- What it does: carries the rear pivot bearing of a robot's ankle above the foot.
- Bearing: flanged, 8 mm outside and 4 mm wide, flange 9.5 x 0.9 mm, pushed in from the front. Its axis is 18 mm above the foot's upper face.
- Behind it, the leg's rear plate turns 3.6 mm from the back of the flange.
- Foot: 3 mm sheet. From the point below the axis it has two slots, 4.8 x 3.3 mm, at ±7.75 mm, and a 3.2 mm hole at 0 for an M3 screw from below.
- Load: at worst about three quarters of the robot's weight, 2.7 N, as the body swings over this foot, plus knocks.
- Pupils push the bearing in by hand and may have to replace the upright.
- No money for moulds; 4,000 a year.

Only 3.6 mm lies between the flange and the turning leg plate. A 3 mm sheet leaves 0.6 mm, so I laser-cut this from acrylic of that thickness.

The bearing seat can't be left as the laser cuts it, since a pushed-in ring needs a truer hole. It is reamed to 7.97 mm, a light grip on the 8 mm ring. A small chamfer, 8.6 mm across, on the front face starts the ring straight, and the 9.5 mm flange still covers it. The grip can stay light because the flange and the leg plate also keep the upright in its place.

The top is a 10 mm radius round the axis, which leaves 6 mm of wall all round the bearing. Below, two 4.5 mm tabs enter the foot, and a T-shaped slot between them holds an M3 nut. It ends 6 mm under the seat.

The part in FreeCAD (millimetres):

```python
"""Heel upright."""

import FreeCAD as App
import Part
from FreeCAD import Vector

T = 3
M3_HOLE = 3.2
SLOT_DEPTH, NUT_SEAT, NUT_POCKET = 8, 3, (5.7, 2.6)  # T-slot for an ISO 4032 M3 nut
ANKLE_H = 18  # axis above the foot plate
LEG_W = 20
HEEL_TAB = 4.5
BEARING_D = 8
BEARING_PRESS, BEARING_LEAD_IN = 0.03, 0.3  # the upright is also captive between the flange and the rear leg plate


def t_slot():
    """A screw's channel and its nut's pocket, entering the plate from y = 0."""
    channel = Part.makeBox(M3_HOLE, SLOT_DEPTH, T, Vector(-M3_HOLE / 2, 0, 0))
    pocket = Part.makeBox(NUT_POCKET[0], NUT_POCKET[1], T, Vector(-NUT_POCKET[0] / 2, NUT_SEAT, 0))
    return channel.fuse(pocket).removeSplitter()


side = LEG_W / 2
tab_inner = side - HEEL_TAB
top = Part.Arc(Vector(side, ANKLE_H, 0), Vector(0, ANKLE_H + side, 0), Vector(-side, ANKLE_H, 0)).toShape()
tabs = Part.makePolygon([
    Vector(-side, ANKLE_H, 0),
    Vector(-side, -T, 0),
    Vector(-tab_inner, -T, 0),
    Vector(-tab_inner, 0, 0),
    Vector(tab_inner, 0, 0),
    Vector(tab_inner, -T, 0),
    Vector(side, -T, 0),
    Vector(side, ANKLE_H, 0),
])
plate = Part.Face(Part.Wire([top] + tabs.Edges)).extrude(Vector(0, 0, T))
plate = plate.cut(t_slot())

bore_r = (BEARING_D - BEARING_PRESS) / 2
lead_in_r = BEARING_D / 2 + BEARING_LEAD_IN
lead_in_depth = lead_in_r - bore_r  # 90 degree countersink
plate = plate.cut(Part.makeCylinder(bore_r, T, Vector(0, ANKLE_H, 0)))
plate = plate.cut(Part.makeCone(bore_r, lead_in_r, lead_in_depth, Vector(0, ANKLE_H, T - lead_in_depth)))

result = plate
Part.show(result)
```
